A hand holds this grip while cranking up to 40 turns against about 100 N, sometimes in oily gloves. The grip has to spin freely on a fixed steel spindle. Counted from the face of the crank arm, the spindle is 10 mm in diameter for 36.6 mm and ends in a head 13 mm in diameter and 4 mm high, which keeps the grip from coming off. The grip goes over the spindle before the spindle is bolted to the arm. Beyond the head there is free room. 10,000 are needed a year.

PP runs on steel without grease, shrugs off oil and moulds cheaply. The grip is 87 mm long, about the width of a palm. It swells to 26 mm towards the outer end and narrows to about 17 mm near the arm, so the hand doesn't slide off.

Inside, a 10.4 mm bore runs on the spindle for 36 mm, less 0.25 mm where the slightly coned end face meets it at the arm. That leaves about 0.85 mm of end play under the head. There the hollow steps out to 14 mm, which clears the 13 mm head and stays open to the end. The spindle is put in from that side.

The hollow also keeps the thick end from becoming a solid lump that would sink as it cools; walls are mostly 3 to 6 mm. Bore and hollow widen towards the open end, by 0.5° and 1° a side, so one core draws out there. The mould splits along the axis, which frees the waist.

The model, in CadQuery:

```python
"""Grip."""

from math import radians, tan
import cadquery as cq

GRIP_L = 87
GRIP_SHAPE = [(10.25, 0.5), (10, 6), (8.6, 19), (10.6, 38), (13, 60), (11.8, 75), (9, GRIP_L - 0.5)]
GRIP_BORE, GRIP_CORE, GRIP_SEAT, BORE_DRAFT, CORE_DRAFT = 10.4, 14, 36, 0.5, 1


def grip_core(past=0):
    """The stepped, drafted hollow of the grip; past lengthens it at both ends."""
    slope, flare = tan(radians(BORE_DRAFT)), tan(radians(CORE_DRAFT))
    return (
        cq.Workplane("XZ")
        .polyline([
            (0, -past),
            (GRIP_BORE / 2 - past * slope, -past),
            (GRIP_BORE / 2 + GRIP_SEAT * slope, GRIP_SEAT),
            (GRIP_CORE / 2, GRIP_SEAT),
            (GRIP_CORE / 2 + (GRIP_L + past - GRIP_SEAT) * flare, GRIP_L + past),
            (0, GRIP_L + past),
        ])
        .close()
        .revolve(360, (0, 0, 0), (0, 1, 0))
    )


core = grip_core(past=1)

# the two outer rims are the largest circles of the hollow grip
rims = cq.selectors.RadiusNthSelector(-1) + cq.selectors.RadiusNthSelector(-2)

grip = (
    cq.Workplane("XZ")
    .spline(GRIP_SHAPE)
    .lineTo(0, GRIP_L)
    .lineTo(0, 0)
    .close()
    .revolve(360, (0, 0, 0), (0, 1, 0))
    .cut(core)
    .edges(rims)
    .fillet(0.6)
)

result = grip
```
